This link hangs from a hip crank by a fore-and-aft hinge and carries the thigh's lower link. Distances are from the hinge axis: down, and outward from the leg, in mm.

- The crank's two ears stand 26.2 apart and measure 38 over both. Their lower faces are flat, 8 below the axis, from 14 inward to 8 outward.
- Bushes: two, 10 outside, 8.5 deep, with 1 mm flanges 15 across, on an 8 mm pin.
- Free swing: 10 degrees inward, 30 outward, with positive stops.
- Lower link: a plate 28 × 6, top edge 18 down, inner face 9 inward; two M5 screws from inside at 26 and 40 down.
- Cuff screw on that plate's outer face, 74 down: head 7.6 across, driven from outside.
- A strain gauge, 18 × 9, goes on one edge, 30 down.
- Moments: 29.5 N m about the outward axis with 18 about the vertical; double at peak.
- 100 a year, used outdoors.

Twisting the hinge sideways is the main load, so the tongue fills the fork: 24 mm wide plus two bush flanges, with 0.2 of play. Bush centres are then 15.5 apart, and the two moments, 34.6 N m together, put 2.2 kN on each. The tongue is 18 thick, which leaves 4 mm round each bush.

The link is milled from 7075, because it needs pockets from both faces. Its shoulders are the stops. Their inner edges meet the ears at 10 degrees in; a ramp on each lands flat on them at 30 out. Above the ramps the shoulders stand at 11.4, just clear of the ears' corners, which swing at 11.3.

The lower link lies flush in a pocket 28.3 wide, whose cheeks share the moment with the screws. Where the M5 threads are cut the metal is 12 thick, and their pilot holes leave 2.9 of it; from 48 down it thins to 4. A 27 × 20 window there lets the cuff screw in.

The part in CadQuery (millimetres):

```python
"""Upper link. Its origin is on the hinge axis, midway between the ears; x runs down and z outward. Its shoulders' inner edges are the inward stop, and their ramps the outward one."""

import math
import cadquery as cq

SIDES = (-1, 1)
PITCH = {2: 0.4, 3: 0.5, 4: 0.7, 5: 0.8, 6: 1, 8: 1}


def sin(a):
    return math.sin(math.radians(a))


def cos(a):
    return math.cos(math.radians(a))


def tan(a):
    return math.tan(math.radians(a))


ABDUCTION = (-10, 30)
KNUCKLE_X = 66  # the hinge axis is so far below the hip's
EAR_R = 8
LINK_W = 38
LINK_T = 18
TONGUE_W = 24
LINK_SHOULDER, RAMP_TOP = 11.4, 3.3  # the ears' corners swing clear of the shoulders, and their end faces land flat on two ramps
OUT_STOP = EAR_R / cos(ABDUCTION[1])  # where the ramps' plane meets the link's middle
IN_STOP = (EAR_R + LINK_T / 2 * sin(-ABDUCTION[0])) / cos(ABDUCTION[0])
LINK_L, LINK_STEP, WINDOW = 87, 48, (27, 20, 67.5)  # from the hinge axis; the window's length, width and middle
LINK_SCREWS, LINK_STEP_Z, LINK_RELIEF, BUSH_OD = (26, 40), 1, 4.5, 10
J_W = 28
J_T = 6
J_TOP = -84  # the lower link's top edge, counted upward from the hip's axis


def tapped(plane, points, m, depth):
    """Blind tapped holes along the plane's normal, with their deeper pilot holes."""
    thread = cq.Workplane(plane).pushPoints(points).circle(m / 2).extrude(depth)
    pilot = cq.Workplane(plane).pushPoints(points).circle((m - PITCH[m]) / 2).extrude(depth + 2 * PITCH[m])
    return thread.union(pilot)


half, groove, slope = LINK_T / 2, J_T - LINK_T / 2, tan(ABDUCTION[1])

body = (
    cq.Workplane("XZ")
    .polyline([
        (IN_STOP, -half), (LINK_L, -half), (LINK_L, LINK_STEP_Z), (LINK_STEP, LINK_STEP_Z), (LINK_STEP, half), (LINK_SHOULDER, half), (LINK_SHOULDER, RAMP_TOP),
        (OUT_STOP + RAMP_TOP * slope, RAMP_TOP), (IN_STOP, (IN_STOP - OUT_STOP) / slope),
    ])
    .close()
    .extrude(LINK_W / 2, both=True)
)
tongue = (
    cq.Workplane("XZ")
    .moveTo(0, half)
    .lineTo(LINK_SHOULDER + 1, half)
    .lineTo(LINK_SHOULDER + 1, -half)
    .lineTo(0, -half)
    .threePointArc((-half, 0), (0, half))
    .close()
    .extrude(TONGUE_W / 2, both=True)
)
# corner reliefs
reliefs = (
    cq.Workplane("XY")
    .pushPoints([(IN_STOP, s * (TONGUE_W / 2 + 0.8)) for s in SIDES])
    .circle(LINK_RELIEF / 2)
    .extrude(LINK_T, both=True)
)
pocket = (
    cq.Workplane("XY")
    .box(2 * (LINK_L + KNUCKLE_X + J_TOP + 2), J_W + 0.3, J_T, centered=(True, True, False))
    .edges("|Z")
    .fillet(3.5)
    .translate((LINK_L, 0, -half))
)
window = (
    cq.Workplane("XY")
    .box(WINDOW[0], WINDOW[1], LINK_T)
    .edges("|Z")
    .fillet(3.5)
    .translate((WINDOW[2], 0, 0))
)
bore = cq.Workplane("XZ").circle(BUSH_OD / 2).extrude(LINK_W, both=True)
screws = tapped(cq.Plane.named("XY", origin=(0, 0, groove)), [(x, 0) for x in LINK_SCREWS], 5, 7.5)

result = (
    body.union(tongue)
    .cut(reliefs)
    .cut(pocket)
    .cut(window)
    .cut(bore)
    .cut(screws)
)
```
